A push rod in a robot arm ends in a bearing that sits in a fork. A pin enters from one side. This part fills the other side, supports the pin there and clamps the bearing's inner ring.

Measured along the pin from the middle of the bearing:
- inner ring: 35 mm bore, its side face at 14 mm;
- fork ear: from 30 to 66 mm, bored 45 mm;
- pin: 35 mm diameter, ending at 38.5 mm with an M12 tap, 24 mm deep, in its end.

The rod pushes and pulls with up to 50 kN, half of it on this side. The ring must be clamped hard against the pin's shoulder, and the ear must not be bent by the clamping. The joint has to come apart for a new bearing. Two joints per robot make 400 pieces a year.

Clamping force has to reach the ring and not the ear, so the part slides in the ear: 44.96 mm outside, ground, in a 45 mm bore. It is 52 mm long and runs from the ring's face at 14 mm to the ear's outer face.

The pin enters a 35.04 mm bore, 26.5 mm deep. That leaves 2 mm of air beyond the pin's end, so the M12 screw always pulls the sleeve onto the ring. The screw passes a 13.5 mm thick web, and its head sinks into a counterbore 20 mm wide and 12 mm deep.

With 25 kN on this side the ear sees 25,000 / (45 × 36) = 15 MPa. Where the pin ends, the sleeve alone carries about 25 kN × 9.5 mm, or 42 MPa in its 5 mm wall. Turned 42CrMo4 has ample reserve and wears well in the slip fit.

CAD program (CadQuery, mm):

```python
"""Rod sleeve. Its end at the ring is z = 0, 14 mm from the middle of the bearing, and z runs outward along the pin."""

import cadquery as cq

LEAD_IN = 0.8
SLIP = 0.04

ROD_BEARING = (35, 72, 28)
OUTSIDE = (45 - SLIP, 52)
INSIDE = [(ROD_BEARING[0] + SLIP, 26.5), (13.5, 13.5), (20, 12)]

(bearing_bore, bearing_depth), (pin_bore, _), (end_bore, end_depth) = INSIDE

result = (
    cq.Workplane("XY")
    .circle(OUTSIDE[0] / 2)
    .extrude(OUTSIDE[1])
    .edges("%CIRCLE")
    .chamfer(LEAD_IN)
    .faces("<Z")
    .workplane()
    .cboreHole(pin_bore, bearing_bore, bearing_depth)
    .faces(">Z")
    .workplane()
    .hole(end_bore, end_depth)
    .faces("<Z")
    .edges(cq.selectors.RadiusNthSelector(0))
    .chamfer(LEAD_IN)
)
```
